- Holds a small power-supply board at a slope above the floor of a desk robot.
- Datum: the floor's upper face; x from the box's middle to the left, y from the front wall's inner face to the rear.
- The board slopes 25°, its left edge high. Its underside rests at (18.3, 4.0, 41.7), (0.9, 4.0, 33.6) and (12.4, 22.7, 38.9), where it has 2.5 mm holes for 2.2 × 6.5 tapping screws. The board is 1.6 mm thick.
- Solder tails reach about 2 mm below the board.
- Floor: 5 mm plywood, may be drilled.
- From y = 23 mm a motor stands on either side, up to 26 mm high. Between them x = -15.5 to 15.5 is free up to y = 27.
- A thumb pushes square on the board with 30 N, 9 mm behind the rear hole and 8.5 mm down the slope.
- One a year.

Three sloping seats at three heights, wanted once, are a job for a printer. I use PETG and print the rest upright with a brim, as it is tall and narrow.

Each seat gets a pillar 5 mm square. The screw's pilot is square to the board, so it leans; 5.6 mm down it has moved 2.4 mm sideways and would break out of the pillar. The head is therefore 2.5 mm wider on that side.

Webs of 1.6 mm tie the pillars together and stop 3.4 mm below the board, clear of its solder tails. Tipping about the other two seats, the thumb lifts the high one with 30 × 12.1 / 15.9 = 23 N, so it needs its screw. At each foot a heel, 9 mm high, takes a 2.5 × 12 screw from below with about 7 mm of thread. The layers lie across the pillars, so a sideways push is the load to test.

The model, in build123d:

```python
"""Power rest. Three pillars on the floor, joined by webs. The power board is screwed onto their sloping heads."""

from math import radians, tan
from build123d import *

ON_BASE = (Align.CENTER, Align.CENTER, Align.MIN)
UNDER = (Align.CENTER, Align.CENTER, Align.MAX)
INCH = 25.4
BOX_W = 3 * INCH
PLY = 5
NOTCH = 3  # shallower than the sheet is thick: each corner shows a step
IN_W = BOX_W - 2 * NOTCH
WALL_X = IN_W / 2
PCB_T = 1.6
BOARD_GAP = 0.7  # to the walls
MCU_L = 51.5
MCU_W = 28.5
MCU_Y, MCU_Z, MCU_PITCH, MCU_ROLL = 6.6, 51, 10, 8  # of its front corner at the right wall
MCU_HOLE_GRID = (23.5, 47)
MCU_HOLES = [((MCU_W + i * MCU_HOLE_GRID[0]) / 2, (MCU_L + j * MCU_HOLE_GRID[1]) / 2) for j in (-1, 1) for i in (-1, 1)]
SUPPLY_X, SUPPLY_Z, SUPPLY_TILT = 28, 51, 25  # of its high edge
SUPPLY_HOLES = [(-11.5, 3.3), (-30.7, 3.3), (-18, 22)]
BOARD_SCREW_L = 6.5
POST_D, POST_PILOT = 5, 1.75
MOUNT_SCREW_L = 12
MOUNT_PILOT = 2
BOSS_W, BOSS_L = 5.5, 9
TIP_ROOM, LEAD_IN = 0.7, 0.3  # under a screw's tip; chamfer
UNDER_BOARD = 3.4  # left free for parts and solder tails
WEB = 1.6


def pilots(frame, places, diameter, depth):
    """Blind holes with a lead-in, down from each place, in the frame of a mount."""
    with BuildPart() as holes:
        with Locations(*[frame.inverse() * at for at in places]):
            Cylinder(diameter / 2, depth + TIP_ROOM, align=UNDER)
            Cone(diameter / 2, diameter / 2 + LEAD_IN, LEAD_IN, align=UNDER)
    return holes.part


def spot(at, *point):
    return (at * Pos(*point)).position


MCU = Location((BOARD_GAP - WALL_X, MCU_Y, MCU_Z - PCB_T), (-MCU_PITCH, 0, 0)) * Rot(0, MCU_ROLL, 0) * Pos(0, 0, PCB_T)
SUPPLY = Location((SUPPLY_X, PLY + BOARD_GAP, SUPPLY_Z), (0, -SUPPLY_TILT, 0))  # its part side
REST = Pos(0, PLY, NOTCH)
MCU_SEATS, SUPPLY_SEATS = [[board * Pos(x, y, -PCB_T) for x, y in holes] for board, holes in ((MCU, MCU_HOLES), (SUPPLY, SUPPLY_HOLES))]
REST_SCREWS = [(at.position.X, at.position.Y + way * BOSS_W) for at, way in zip(SUPPLY_SEATS, (1, 1, -1))]  # behind or ahead of each pillar
REST_SEATS = [Location((x, y, NOTCH), (180, 0, 0)) for x, y in REST_SCREWS]

seats = [spot(REST.inverse() * at, 0, 0, 0) for at in SUPPLY_SEATS]
high, low, rear = seats
board = Plane(REST.inverse() * SUPPLY_SEATS[0])
half, slope = POST_D / 2, tan(radians(SUPPLY_TILT))
holes = [pilots(REST, SUPPLY_SEATS, POST_PILOT, BOARD_SCREW_L - PCB_T), pilots(REST, REST_SEATS, MOUNT_PILOT, MOUNT_SCREW_L - PLY)]
with BuildPart() as rest:
    with BuildSketch():  # webs
        with Locations((low.X, low.Y)):
            Rectangle(high.X - low.X, WEB, align=(Align.MIN, Align.CENTER))
        with Locations((rear.X, low.Y)):
            Rectangle(WEB, rear.Y - low.Y, align=(Align.CENTER, Align.MIN))
    extrude(amount=high.Z)
    split(bisect_by=board.offset(-UNDER_BOARD), keep=Keep.BOTTOM)
    with BuildSketch(*[Plane.XZ.offset(-seat.Y).shift_origin((seat.X, seat.Y, seat.Z)) for seat in seats]):  # pillars
        Polygon((-half, -high.Z), (half, -high.Z), (half, -2 * POST_D), (POST_D, -POST_D), (POST_D, 0), (half, half * slope),
                (-half, -half * slope), align=None)
    extrude(amount=half, both=True)
    split(bisect_by=Plane.XY, keep=Keep.TOP)
    with Locations(*[(x - REST.position.X, y - REST.position.Y) for x, y in REST_SCREWS]):
        Box(BOSS_W, BOSS_W + 1, BOSS_L, align=ON_BASE)  # heels for the screws through the floor
    add(holes, mode=Mode.SUBTRACT)

result = rest.part
```
